- Job: rear wall of a small stand that carries a robot hand; it also takes the power inlet, the cables and the service opening. 200 a year, dry rooms, low cost.
- Datum: centreline, top of the foot.
- Foot: two slots 16.3 x 3.3 mm at x = ±27; one M3 x 12 screw comes up at x = 0.
- Top plate: a tab 23 x 3 mm at height 119.5, and M3 screws at x = ±16.5 beside it.
- Side walls: a tab 22 x 3 mm each at x = ±35, height 58, leaning 8.7 degrees inward.
- Hatch cover: 80 x 46 mm, centred at height 34, with M3 screws at x = ±35.5, height 24. Behind it, plugs spread over a width of 65 mm must be reached; their tops are 20 to 28 mm up.
- A snap-in rocker switch (19.2 x 13 mm cut-out, 3 mm panel) and an M12 socket with two flats 11 mm apart.
- Five flat servo leads come down the outside and go in, with 9.9 x 5 mm plugs on; they must not be tugged.
- Load: about 10 N down and 0.85 N m of twist, shared with the front wall.

The switch asks for a 3 mm panel and the loads are small, so 3 mm plywood does. Laser cutting makes every slot and opening in one pass, without tooling.

The wall tapers from 98 mm at the foot to 63 mm at the shoulder, parallel to the leaning side walls, and leaves 3.4 mm of wood outside their slots. Slots are 0.3 mm larger than their tabs. A T-slot in the lower edge holds the nut for the foot's screw, so the joint comes apart again.

The hatch is 60 x 40 mm and starts 3.5 mm above that T-slot. The two outermost plugs reach slightly past its sides and are moved inward before they come out. Its cover screws into pressed-in M3 inserts, because plywood would not keep a thread.

Switch and socket sit side by side above the cover. The leads enter by an 18 x 10 mm port at height 84, which passes their plugs. Two small slots 20 mm higher take a cable tie, so a tug ends at the wall.

CAD program (CadQuery, mm):

```python
"""Rear wall."""

import math
import cadquery as cq

PLY = 3
TAB_PLAY = 0.3  # a slot is this much larger than its tab
WALL_W, SHOULDER_W, CROWN_W = 98, 63, 48
SHOULDER_H, WALL_H = 114, 125
LEAN = math.degrees(math.atan((WALL_W - SHOULDER_W) / 2 / SHOULDER_H))
WALL_TAB, WALL_TAB_X = 16, 27
SIDE_TAB = 22
SIDE_TAB_AT = (35, 58)
DECK_TAB = 23
DECK_H = 118
DECK_SCREW_X = 16.5
NUT_SEAT, NUT_PLAY, SCREW_SLOT = 4, 0.1, 10.5  # T-slots for M3 x 12 screws; a drop of glue keeps each nut in until its screw comes
LEAD_PORT, LEAD_PORT_AT = (18, 10), 84
TIE_W, TIE_T = 2.5, 1
TIE_AT, TIE_LOOP = 104, (10.6, PLY + 2.3)  # drawn tight over the servo leads on the rear wall
HATCH, HATCH_AT, HATCH_CORNER = (60, 40), 34, 3  # to the plugs, the fuse and the programming header
COVER_SCREW = (35.5, -10)
HATCH_INSERT_D = 4
SWITCH_AT, JACK_AT = (-17, 68), (17, 68)
SWITCH_CUTOUT, JACK_HOLE, JACK_FLATS = (19.2, 13), 12.2, 11.2  # for a 21 x 15 rocker and a 5.5 x 2.5 barrel socket
CLEAR = {2: 2.2, 3: 3.4}
NUT = {2: (4, 1.6), 3: (5.5, 2.4)}  # ISO 4032


def mirrored(points):
    return [(side * x, y) for x, y in points for side in (-1, 1)]


def plate(width, height):
    return cq.Workplane("XY").rect(width, height).extrude(PLY)


def t_slot():
    """From an edge at y = 0 inward: the way of an M3 screw, and the pocket of its nut."""
    nut_w, nut_h = NUT[3][0] + NUT_PLAY, NUT[3][1] + TAB_PLAY
    screw = plate(CLEAR[3], SCREW_SLOT).translate((0, SCREW_SLOT / 2, 0))
    return screw.union(plate(nut_w, nut_h).translate((0, NUT_SEAT + nut_h / 2, 0)))


def tie_slots(loop):
    """The two slots that a cable tie is threaded through."""
    return (
        cq.Workplane("XY")
        .rarray(loop[0] + TIE_T + 1.2, 1, 2, 1)
        .rect(TIE_T + 1.4, TIE_W + 1)
        .extrude(PLY)
        .edges("|Z")
        .fillet(0.3)
    )


def wall_blank():
    """What the front and the rear wall share; y = 0 stands on the foot."""
    half = [(WALL_W / 2, 0), (SHOULDER_W / 2, SHOULDER_H), (CROWN_W / 2, WALL_H)]
    blank = (
        cq.Workplane("XY")
        .polyline(half + [(-x, y) for x, y in reversed(half)])
        .close()
        .extrude(PLY)
    )
    blank = blank.edges("|Z").edges(cq.selectors.BoxSelector(
        (-WALL_W, SHOULDER_H - 1, -1), (WALL_W, SHOULDER_H + 1, PLY + 1)
    )).fillet(3)
    blank = blank.edges("|Z").edges(">Y").fillet(2)

    tabs = (
        cq.Workplane("XY")
        .pushPoints(mirrored([(WALL_TAB_X, -PLY / 2)]))
        .rect(WALL_TAB, PLY)
        .extrude(PLY)
    )
    blank = blank.union(tabs).cut(t_slot())
    for side in (-1, 1):
        blank = blank.cut(
            plate(PLY + TAB_PLAY, SIDE_TAB + TAB_PLAY)
            .rotate((0, 0, 0), (0, 0, 1), side * LEAN)
            .translate((side * SIDE_TAB_AT[0], SIDE_TAB_AT[1], 0))
        )
    deck_y = DECK_H + PLY / 2
    deck_screws = (
        cq.Workplane("XY")
        .pushPoints(mirrored([(DECK_SCREW_X, deck_y)]))
        .circle(CLEAR[3] / 2)
        .extrude(PLY)
    )
    return (
        blank
        .cut(plate(DECK_TAB + TAB_PLAY, PLY + TAB_PLAY).translate((0, deck_y, 0)))
        .cut(deck_screws)
    )


lead_port = cq.Workplane("XY").slot2D(*LEAD_PORT).extrude(PLY)
hatch = plate(*HATCH).edges("|Z").fillet(HATCH_CORNER)
cover_screws = (
    cq.Workplane("XY")
    .pushPoints(mirrored([COVER_SCREW]))
    .circle(HATCH_INSERT_D / 2)
    .extrude(PLY)
)
jack = (
    cq.Workplane("XY")
    .circle(JACK_HOLE / 2)
    .extrude(PLY)
    .intersect(plate(2 * JACK_HOLE, JACK_FLATS))
)

wall = (
    wall_blank()
    .cut(lead_port.translate((0, LEAD_PORT_AT, 0)))
    .cut(tie_slots(TIE_LOOP).translate((0, TIE_AT, 0)))
    .cut(hatch.translate((0, HATCH_AT, 0)))
    .cut(cover_screws.translate((0, HATCH_AT, 0)))
    .cut(plate(*SWITCH_CUTOUT).translate((*SWITCH_AT, 0)))
    .cut(jack.translate((*JACK_AT, 0)))
)

result = wall
```
